The top strap of a thigh cuff is sewn on at the inner side, crosses the front and closes on the outer side. It is lined with loop tape, 30 mm wide measured up the leg. Design its counterpart on the cuff's leather.

Measured from the knee axis, the strap's middle line stands about 320 mm high at the front and climbs to about 357 mm near the outer side bar. In its usual position the tip ends 55 degrees round from the front. All angles tell which way the leather faces, not where it lies about the thigh's middle. The wearer must be able to draw it at least 50 mm tighter. A metal band begins 15 mm ahead of the knee axis on the outer side; stay clear of it. The leather's front edge lies 21 degrees to the inner side of the front.

The strap pulls with up to 90 N (30 N m at 0.33 m). Nothing scratchy may show beside the strap. 120 a year, sewn on by hand.

Hook tape 1 mm thick is cut to length and sewn along the strap's own line, so that the strap lies flat over it at every setting.

It is 27 mm wide measured up the leg, against the strap's 30. The strap covers it by 1.5 mm on either edge, so no hooks show beside it.

It starts 15 degrees to the inner side of the front and ends 82 degrees round on the outer side, about 150 mm in all. In the usual position about 85 mm of it is covered. That spreads the pull: 90 N over 85 x 26 mm is 0.04 N/mm², in shear, where hook and loop is strongest. The other 60 mm or so lie past the tip and give the tightening asked for.

The rear end stops about 20 mm before the metal band, so the tape stays on soft leather that a needle can pass.

CAD program (build123d, mm):

```python
"""Upper hook tape. The origin lies on the knee axis; x points forward, y up the thigh and z outward."""

import math
from itertools import accumulate
from build123d import *

THIGH_T = 6
SHANK_T = 5
OUTER_Z, INNER_Z = 62, -70  # middle planes of the two hinges
THIGH_X = 5  # the pivot lies behind the thigh bars
FLARE_Y, OUTER_FLARE, INNER_FLARE = 95, 3.3, -5
CALF_INNER_Z = -63
BAND_T, COVER_T, SHELL_T, PAD_T, BINDING_T, STRAP_T, HOOK_T, LOOP_T, TONGUE_T = 2, 1, 1, 4, 1, 2, 1, 1, 2
SEAT_W, BINDING_W, STRAP_W, HOOK_W, THIGH_BAND_W, CALF_BAND_W = 20, 6, 28, 27, 28, 44
NUT_HOLE_D = 5.8


def thigh_z(y, start, flare, inward=0):
    """The middle of a thigh bar at height y, or what lies so far from it toward the leg."""
    return start + (y - FLARE_Y) * math.tan(math.radians(flare)) - math.copysign(inward, start) / math.cos(math.radians(flare))


def thigh_oval(y, rear, front):
    return (y, rear, front, thigh_z(y, OUTER_Z, OUTER_FLARE, THIGH_T / 2 + BAND_T), thigh_z(y, INNER_Z, INNER_FLARE, THIGH_T / 2 + BAND_T))


THIGH_FORM = (THIGH_X, thigh_oval(119, -57, 114), thigh_oval(379, -77, 128))
CALF_BAR_ZS = (OUTER_Z - SHANK_T, CALF_INNER_Z + SHANK_T)  # the ankle bars' middles at the lap
CALF_SIDES = (CALF_BAR_ZS[0] - SHANK_T / 2 - BAND_T, CALF_BAR_ZS[1] + SHANK_T / 2 + BAND_T)
CALF_FORM = (0, (-200, -59, 68, *CALF_SIDES), (-130, -59, 68, *CALF_SIDES))
THIGH_LOW, THIGH_HIGH, CALF_LOW, CALF_HIGH = (117, -0.04, 0.03, 0, 0), (374, -0.1, 0.32, 78, 0), (-201, 0, 0, 0, 0), (-130, 0, 0, 0, 0)
UPPER_BAND, LOWER_BAND, CALF_BAND = (341, -0.1, 0.29, 73, 0), (147.5, 0, 0, 0, 0), (-166, 0, 0, 0, 0)
UPPER_STRAP, MIDDLE_STRAP, LOWER_STRAP, CALF_STRAP = (358, -0.3, 0.14, 92, 0), (260, -0.19, 0.03, 50, 0), (156, -0.05, 0, 0, 0), (-174, 0.1, 0, 0, 0)
SCOOP_R = 80  # the thigh's mean radius, which sets the slope of a dropped edge
CUFF_ROUND, TONGUE_ROUND, BAND_ROUND, STRAP_ROOT = (-21, 302), (-80, 25), (90, 270), -80
THIGH_TONGUE_OUT, CALF_TONGUE_OUT, PAD_OUT = 10, 14, 2


def lifted(edge, by):
    return (*edge[:-1], edge[-1] + by)


def about(edge, width):
    return lifted(edge, -width / 2), lifted(edge, width / 2)


UPPER_RUN = (THIGH_FORM, (STRAP_ROOT, 55), about(UPPER_STRAP, STRAP_W + 2))
MIDDLE_RUN = (THIGH_FORM, (STRAP_ROOT, 57), about(MIDDLE_STRAP, STRAP_W))
LOWER_RUN = (THIGH_FORM, (STRAP_ROOT, 57), about(LOWER_STRAP, STRAP_W))
CALF_RUN = (CALF_FORM, (STRAP_ROOT, 84), about(CALF_STRAP, STRAP_W))
LAYS = {
    "upper_thigh_band": (THIGH_FORM, BAND_ROUND, about(UPPER_BAND, THIGH_BAND_W), 0, BAND_T),
    "lower_thigh_band": (THIGH_FORM, BAND_ROUND, about(LOWER_BAND, THIGH_BAND_W), 0, BAND_T),
    "calf_band": (CALF_FORM, BAND_ROUND, about(CALF_BAND, CALF_BAND_W), 0, BAND_T),
    "thigh_cuff_cover": (THIGH_FORM, CUFF_ROUND, (THIGH_LOW, THIGH_HIGH), -COVER_T, COVER_T),
    "thigh_cuff_shell": (THIGH_FORM, CUFF_ROUND, (lifted(THIGH_LOW, 3), lifted(THIGH_HIGH, -3)), -COVER_T - SHELL_T, SHELL_T),
    "thigh_pad": (THIGH_FORM, CUFF_ROUND, (lifted(THIGH_LOW, -PAD_OUT), THIGH_HIGH), -COVER_T - SHELL_T - PAD_T, PAD_T),
    "thigh_top_binding": (THIGH_FORM, CUFF_ROUND, (lifted(THIGH_HIGH, -BINDING_W), THIGH_HIGH), 0, BINDING_T),
    "thigh_bottom_binding": (THIGH_FORM, CUFF_ROUND, (THIGH_LOW, lifted(THIGH_LOW, BINDING_W)), 0, BINDING_T),
    "upper_hook_tape": (THIGH_FORM, (-15, 82), about(UPPER_STRAP, HOOK_W), 0, HOOK_T),
    "middle_hook_tape": (THIGH_FORM, (-15, 81), about(MIDDLE_STRAP, HOOK_W), 0, HOOK_T),
    "lower_hook_tape": (THIGH_FORM, (-15, 80), about(LOWER_STRAP, HOOK_W), 0, HOOK_T),
    "thigh_tongue": (THIGH_FORM, TONGUE_ROUND, (lifted(THIGH_LOW, -THIGH_TONGUE_OUT), THIGH_HIGH), -COVER_T - SHELL_T - PAD_T - TONGUE_T, TONGUE_T),
    "upper_loop_tape": (*UPPER_RUN, 0, LOOP_T),
    "middle_loop_tape": (*MIDDLE_RUN, 0, LOOP_T),
    "lower_loop_tape": (*LOWER_RUN, 0, LOOP_T),
    "upper_thigh_strap": (*UPPER_RUN, LOOP_T, STRAP_T),
    "middle_thigh_strap": (*MIDDLE_RUN, LOOP_T, STRAP_T),
    "lower_thigh_strap": (*LOWER_RUN, LOOP_T, STRAP_T),
    "calf_cuff_cover": (CALF_FORM, CUFF_ROUND, (CALF_LOW, CALF_HIGH), -COVER_T, COVER_T),
    "calf_cuff_shell": (CALF_FORM, CUFF_ROUND, (lifted(CALF_LOW, 3), lifted(CALF_HIGH, -3)), -COVER_T - SHELL_T, SHELL_T),
    "calf_pad": (CALF_FORM, CUFF_ROUND, (CALF_LOW, lifted(CALF_HIGH, PAD_OUT)), -COVER_T - SHELL_T - PAD_T, PAD_T),
    "calf_binding": (CALF_FORM, CUFF_ROUND, (lifted(CALF_HIGH, -BINDING_W), CALF_HIGH), 0, BINDING_T),
    "calf_hook_tape": (CALF_FORM, (-15, 70), about(CALF_STRAP, HOOK_W - 2), 0, HOOK_T),
    "calf_tongue": (CALF_FORM, TONGUE_ROUND, (CALF_LOW, lifted(CALF_HIGH, CALF_TONGUE_OUT)), -COVER_T - SHELL_T - PAD_T - TONGUE_T, TONGUE_T),
    "calf_loop_tape": (*CALF_RUN, 0, LOOP_T),
    "calf_strap": (*CALF_RUN, LOOP_T, STRAP_T),
}


def on_oval(oval, seat, angle, shift):
    """The point of an oval that faces angle; its sides have a flat seat for the uprights."""
    y, rear, front, outer, inner = oval
    c, s = math.cos(math.radians(angle)), math.sin(math.radians(angle))
    a, b = (front - seat if c > 0 else seat - rear) - SEAT_W / 2, (outer - inner) / 2
    size = math.hypot(a * c, b * s)
    return Vector(seat + shift * SEAT_W / 2 + a * a * c / size, y, (outer + inner) / 2 + b * b * s / size)


def on_edge(low, high, edge, inward):
    """inward runs from 0 at the cuff's front and rear to 1 at its inner side."""
    height, with_x, with_z, drop, beside = edge
    slope = 2 * drop * inward * math.sqrt(1 - inward**2) / SCOOP_R
    height += beside * math.hypot(1, slope) - drop * inward**2
    over = [p.Y - height - with_x * p.X - with_z * p.Z for p in (low, high)]
    return low + (high - low) * (over[0] / (over[0] - over[1]))


def lay(name):
    """Stations (one edge, the other edge, normal) along a wrapped piece, with its layer and thickness."""
    (seat, lower, upper), (start, end), edges, layer, thick = LAYS[name]
    angles = [start, *(a for a in range(-90, 360, 3) if start + 1 < a < end - 1), end]
    stations = []
    for angle in angles:
        shifts = {90: (1, 0.5, 0, -0.5, -1), 270: (-1, -0.5, 0, 0.5, 1)}.get(angle, (-1 if 90 < angle < 270 else 1,))
        for shift in shifts:
            low, high = on_oval(lower, seat, angle, shift), on_oval(upper, seat, angle, shift)
            along = Vector(-math.sin(math.radians(angle)), 0, math.cos(math.radians(angle)))
            inward = min(max((lower[3] + lower[4] - 2 * low.Z) / (lower[3] - lower[4]), 0), 1)
            stations.append((*(on_edge(low, high, edge, inward) for edge in edges), (high - low).cross(along).normalized()))
    return stations, layer, thick


def wrap(stations, layer, thick):
    """A sheet through the stations, with edges square to it."""
    run = [0, *accumulate((b[0] + b[1] - a[0] - a[1]).length / 2 + abs((b[1] - b[0]).length - (a[1] - a[0]).length) / 2 for a, b in zip(stations, stations[1:]))]
    corners = ((0, layer), (1, layer), (1, layer + thick), (0, layer + thick))
    level = [(a[2] - b[2]).length < 1e-6 for a, b in zip(stations, stations[1:])]
    breaks = [0, *(k for k in range(1, len(level)) if level[k] != level[k - 1]), len(level)]  # flats are faces of their own
    sides = []
    for i, j in zip(breaks, breaks[1:]):
        rails = [Edge.make_spline([s[k] + s[2] * d for s in stations[i:j + 1]], parameters=run[i:j + 1]) for k, d in corners]
        for k, (a, b) in enumerate(zip(rails, rails[1:] + rails[:1])):
            flat = level[i] and k % 2 == 0
            sides.append(Face(Wire([a, Edge.make_line(a @ 1, b @ 1), b, Edge.make_line(b @ 0, a @ 0)])) if flat else Face.make_surface_from_curves(a, b))
    ends = [Face(Wire.make_polygon([s[k] + s[2] * d for k, d in corners])) for s in (stations[0], stations[-1])]
    return Solid(Shell(sides + ends))


name = "upper_hook_tape"
seats = ()
hole = NUT_HOLE_D

with BuildPart() as piece:
    add(wrap(*lay(name)))
    for seat in seats:
        with Locations(seat):
            Cylinder(hole / 2, 24, mode=Mode.SUBTRACT)

result = piece.part
```
